We need the side beam of a robot's welded steel stand, two per stand, 600 a year. It runs under one long edge of the deck plate and passes the robot's load to two legs.

Measure along from one end of the deck, which is 1,625 mm long, and down from the deck's underside. The leg tops are 120 mm down, centred at 130 and 1,255 mm. Cross members 80 mm wide and 120 mm high butt against the inner face at 130, 455, 795 and 1,255 mm. Two seat members, 120 mm wide and 80 mm high, butt there at 330 and 920 mm, 21 mm down. When the robot brakes over a corner, the nearer one brings up to 30 kN and the other almost nothing. Outwards there is room for 135 mm from the inner face.

The hall is dusty and dry.

The beam spans 1,125 mm between the legs, and the 30 kN does most harm 790 mm from the first. The far leg then carries 21 kN, and the largest moment is 21 x 0.335 = 7.0 kN m.

I take S235 hollow section 80 x 120 mm with a 6 mm wall, standing on its short side. Its section modulus is about 68,000 mm³, so the stress is 103 MPa, well below yield even beside welds. The 120 mm height fills the space between legs and deck without packing.

A closed section also resists the twist from members that load only its inner face, and that flat face lets them butt with a plain square cut. An open channel would twist far more.

So the piece is one saw cut to 1,625 mm, with no holes. It is welded in and painted with the stand.

CAD program (CadQuery, mm):

```python
"""Long beam."""

import cadquery as cq

TABLE_LEFT = -625
TABLE_RIGHT = 1000
BEAM_W = 80
BEAM_H = 120
WALL = 6
LENGTH = TABLE_RIGHT - TABLE_LEFT

outside = cq.Workplane("XY").box(BEAM_W, BEAM_H, LENGTH).edges("|Z").fillet(2 * WALL)
inside = cq.Workplane("XY").box(BEAM_W - 2 * WALL, BEAM_H - 2 * WALL, LENGTH).edges("|Z").fillet(WALL)

result = outside.cut(inside)
```
